Dust and mill scale must be kept out of the magnet bores of a gripper from below, and this cover does that, 600 times a year. It lies in a round seat 69 mm across and 1.2 mm deep in a mild-steel housing, round a 66 mm opening; pole shoes with 68 mm reliefs cross the seat's mouth afterwards. One side of the housing is a north pole and the other a south pole, and everything warms from 20 to 150 °C.

A magnetic cover would bridge the two poles, so it is stainless 304, laser cut from 1 mm sheet and tumbled.

At 68.8 mm it has 0.1 mm a side in its seat. Stainless grows more than mild steel: over 130 K the gap closes by 0.024 mm a side, which still leaves room. That movement would work against a rigid glue, so the disc is bedded in about 0.1 mm of silicone.

With 1 mm of sheet in a 1.2 mm seat, bed and disc stay below the housing's face and the shoes can seat flat. The disc is 0.8 mm wider than the shoes' reliefs, so they overlap its rim by 0.4 mm and keep it in even if the silicone lets go.

The part in CadQuery (millimetres):

```python
"""Bottom disc. Non-magnetic; closes the bore from below once the magnets are in. The shoes overlap its rim."""

import cadquery as cq

DISC_D, DISC_T = 68.8, 1

disc = cq.Workplane("XY").circle(DISC_D / 2).extrude(DISC_T)

result = disc
```
